This part is the floor of the electronics bay in a 26 kg crop-spraying quadcopter, and ties its arms to its legs. Measured from the machine's centre (x fore and aft, y across), each 45° diagonal has two arm clamps, 92 and 144 mm out, on M3 screws 19.5 mm to either side; four leg sockets take M3 screws at x = ±49 and ±77, y = ±90.2 and ±123.2; two shell skirts hang at (±124, ±56) and a circuit board stands at (±32, ±12), both on M3; an M25 cable gland sits at (0, 90) and 12 mm grommets at (±31.5, ±99). A second 3 mm plate is screwed on top of the arm clamps, which are 46 mm high; its hatch leaves a strip only 16 mm wide and 60 mm long at either side. Each rotor lifts with up to 143 N, 696 mm from the centre. The shell leaves 268 mm across both ways and 164 mm out along the diagonals, and a foam seal stuck round the plate's upper rim closes the gap; spray and wash water reach the underside, and 3,000 are needed a year.

The clamps, sockets and skirts bolt on flat, from above or below, so a flat sheet does the job and one routing pass cuts outline and holes together, true to each other. Phenolic laminate is light, doesn't rust and insulates under the board.

The hardest upward pull comes at the outer arm clamp: 143 × (696 − 92) / 52 = 1,660 N. If this plate took all of it, each of the clamp's two screws would pull with 830 N. Under a 5.7 mm button head, 3 mm of laminate offers π × 5.7 × 3 = 54 mm² against punching through, so 15 MPa.

Bending asks for more. Across the middle, two rotors, each 696 × cos 45° = 492 mm away, bend the frame with up to 2 × 143 × 492 = 141,000 N mm. Beside the gland's hole 231 mm of width is left, so this plate alone would see 141,000 / (231 × 3² / 6) = about 400 MPa, some three times what the laminate bears. It needs the upper plate: with 49 mm between the middles of the two, the bending becomes a pull of 141,000 / 49 = 2,880 N along this one, or 4 MPa. The upper plate takes the same 2,880 N as a push, through the two strips beside its hatch: 1,440 N each, or 30 MPa. But with the laminate's stiffness of 7,000 MPa, a strip whose ends can tilt buckles at π² × 7,000 × (16 × 3³ / 12) / 60² = 690 N, and then this plate is left to bend alone. So each strip must get an aluminium bar under it, 12 mm wide, 8 mm high and 140 mm long, screwed on along its length; the bar by itself buckles only at π² × 69,000 × (12 × 8³ / 12) / 140² = 17,800 N. The machine mustn't fly without these bars, nor without its upper plate screwed down.

The outline is an octagon of 262 × 256 mm with 8 mm corners, which stays a few millimetres inside the shell. The M3 holes are 3.4 mm wide, to let 40 screws and studs find their places. The outer leg screws keep 3.1 mm of laminate to the edge.

The model, in build123d:

```python
"""Lower plate."""

import math
from build123d import *

ARM_Z = 470  # plane of the arms over the floor
ARM_ANGLES = (225, 315, 45, 135)
CLEAR = {3: 3.4, 4: 4.5, 5: 5.5}
PLATE_PLAN = [(131, 92), (95, 128)]
PLATE_T = 3
CLAMP_R = (92, 144)
CLAMP_H = 46
CLAMP_SCREW_Y = 19.5
UNDER_Z = -CLAMP_H / 2 - PLATE_T
SKIRT_SCREWS = [(x, y) for x in (-124, 124) for y in (-56, 56)]
LEAD_PORTS = [(x * 31.5, y * 99) for x, y in ((-1, -1), (1, -1), (1, 1), (-1, 1))]  # to either side of the battery, which slides in under this plate
LEAD_PORT_D, POWER_PORT, GLAND_D = 12, (0, 90), 25
BOARD_SCREWS = [(x, y) for x in (-32, 32) for y in (-12, 12)]
SKID_Y = 278
FOAM_D = 30
LEG_X = 63
LEG_SPLAY = 22
FLANGE_Y = -2
FLANGE_SCREWS = (28, 33)
SKID_Z = FOAM_D / 2
LEG_SPAN = (ARM_Z + UNDER_Z - SKID_Z) / math.cos(math.radians(LEG_SPLAY))
LEG_TOP_Y = SKID_Y - LEG_SPAN * math.sin(math.radians(LEG_SPLAY))
CUT = Mode.SUBTRACT


def quartered(points):
    """A whole outline from its quarter in +x, +y."""
    half = [*points, *[(-x, y) for x, y in points[::-1]]]
    return [p for p in [*half, *[(-x, -y) for x, y in half]] if p[0] and p[1]]


def outline(points, plane=Plane.XY, radius=0):
    with BuildSketch(plane) as sketch:
        Polygon(*points, align=None)
        if radius:
            fillet(sketch.vertices(), radius)
    return sketch.sketch


STUBS = [Rot(0, 0, angle) for angle in ARM_ANGLES]
CLAMPS = [stub * Pos(r, 0, 0) for stub in STUBS for r in CLAMP_R]
CLAMP_SPOTS = [tuple((clamp * Pos(0, y, 0)).position)[:2] for clamp in CLAMPS for y in (-CLAMP_SCREW_Y, CLAMP_SCREW_Y)]
FLANGE_SPOTS = [(u * FLANGE_SCREWS[0] / 2, FLANGE_Y + v * FLANGE_SCREWS[1] / 2) for u in (-1, 1) for v in (-1, 1)]
SOCKET_SPOTS = [(side * (x + u), side * (v - LEG_TOP_Y)) for side in (1, -1) for x in (-LEG_X, LEG_X) for u, v in FLANGE_SPOTS]
LOWER_PLATE_HOLES = {CLEAR[3]: CLAMP_SPOTS + SOCKET_SPOTS + SKIRT_SCREWS + BOARD_SCREWS, LEAD_PORT_D: LEAD_PORTS, GLAND_D + 0.2: [POWER_PORT]}


def pierce(holes):
    for d, spots in holes.items():
        with Locations(*spots):
            Circle(d / 2, mode=CUT)


with BuildPart() as plate:
    with BuildSketch():
        add(outline(quartered(PLATE_PLAN), radius=8))
        pierce(LOWER_PLATE_HOLES)
    extrude(amount=PLATE_T)

result = plate.part
```
